This piece carries the door keys on a silver keychain. The owner puts keys on and takes them off by hand.

- Keys: up to 2.5 mm thick, with holes from 4.5 mm. They must travel all round it and never come off by themselves.
- Opening for the thickest key: at most 10 N at a thumbnail, with no lasting set.
- Room, measured from the ring's axis: all metal between 11 and 17.5 mm radius.
- A closed ring of 1.2 mm round wire, 5.2 mm inside, joins it to the chain. That ring also holds a link's 1.2 mm wire, and must slide freely round this piece. It is wound on last, like a key.
- Pull: 30 N outward at any point, against the keys.
- Pocket use, with sweat and rain. Silver surface all over, at least 0.03 mm deep; no nickel.
- Budget 4 euros, with silver at 1 euro a gram. 1,500 a year.

A thumbnail, a 2.5 mm key and no catch to work loose point to a coil of just under two turns that springs shut. In solid sterling it would hold about 7 g of silver, over budget, so I use hard-rolled phosphor bronze, coiled on edge and silver plated.

The wire is 2.8 by 1.6 mm with 0.5 mm edge radii. Both turns measure about 4.0 mm across the corners when plated, so they pass a 4.5 mm hole, and the edges leave a groove for the nail. At 31 mm outside, the rate is about 2.8 N/mm. With 0.4 mm of preload formed in, a 2.8 mm lift takes 9.0 N.

The turns stand 0.07 mm apart for two 0.035 mm coats, and are held open for plating. A short S-shaped crossover joins them, with 3.2 mm bends on the centre line. The free ends stop 10° either side of its middle, and their edges are rounded 0.2 mm to lead the key in.

The model, in CadQuery:

```python
"""Split ring. About Z, with the crossover on +Y and z = 0 between the turns."""

import cadquery as cq
from math import acos, asin, cos, degrees, radians, sin

PLATING = 0.035
RING_D = 31
RING_WIRE_W = 2.8  # across the ring
RING_WIRE_T = 1.6  # along its axis
RING_WIRE_EDGE = 0.5  # leaves a groove between the turns for the thumbnail
RING_GAP = 2 * PLATING  # the turns are plated while held apart, and then press silver on silver
RING_END_ANGLE = 10  # from the middle of the crossover to each free end
RING_END_EDGE = 0.2  # tumbled, so that it leads the key in
STEP_R = 2 * RING_WIRE_T  # the two bends of the crossover
LEAD_R = 2 * RING_WIRE_W  # these bends lead into a crossover that is straight in plan
RING_R = (RING_D - RING_WIRE_W) / 2
RING_PITCH = RING_WIRE_T + RING_GAP
STEP_ANGLE = degrees(acos(1 - RING_PITCH / 2 / STEP_R))
STEP_RUN = STEP_R * sin(radians(STEP_ANGLE))
LEAD_ANGLE = degrees(asin(STEP_RUN / (RING_R - LEAD_R)))
STEP_Y = LEAD_R + (RING_R - LEAD_R) * cos(radians(LEAD_ANGLE))
COIL_ANGLE = 360 - RING_END_ANGLE - LEAD_ANGLE

level = RING_PITCH / 2
wire = cq.Sketch().rect(RING_WIRE_W, RING_WIRE_T).vertices().fillet(RING_WIRE_EDGE)
step_end = (STEP_RUN, STEP_Y, level)

step = (
    cq.Workplane("YZ", origin=step_end)
    .placeSketch(wire)
    .revolve(STEP_ANGLE, (0, -STEP_R), (-1, -STEP_R))
)
lead = (
    cq.Workplane("YZ", origin=step_end)
    .placeSketch(wire)
    .revolve(LEAD_ANGLE, (-LEAD_R, 0), (-LEAD_R, -1))
)
# the coil is drawn from its free end, and then turned into place
coil = (
    cq.Workplane("YZ", origin=(0, RING_R, level))
    .placeSketch(wire)
    .revolve(COIL_ANGLE, (-RING_R, 0), (-RING_R, 1))
    .faces("|X")
    .edges()
    .fillet(RING_END_EDGE)
    .rotate((0, 0, 0), (0, 0, 1), RING_END_ANGLE)
)
ring = step.union(lead).union(coil)
ring = ring.union(ring.rotate((0, 0, 0), (0, 1, 0), 180))  # the lower turn is the upper one, turned over

result = ring
```
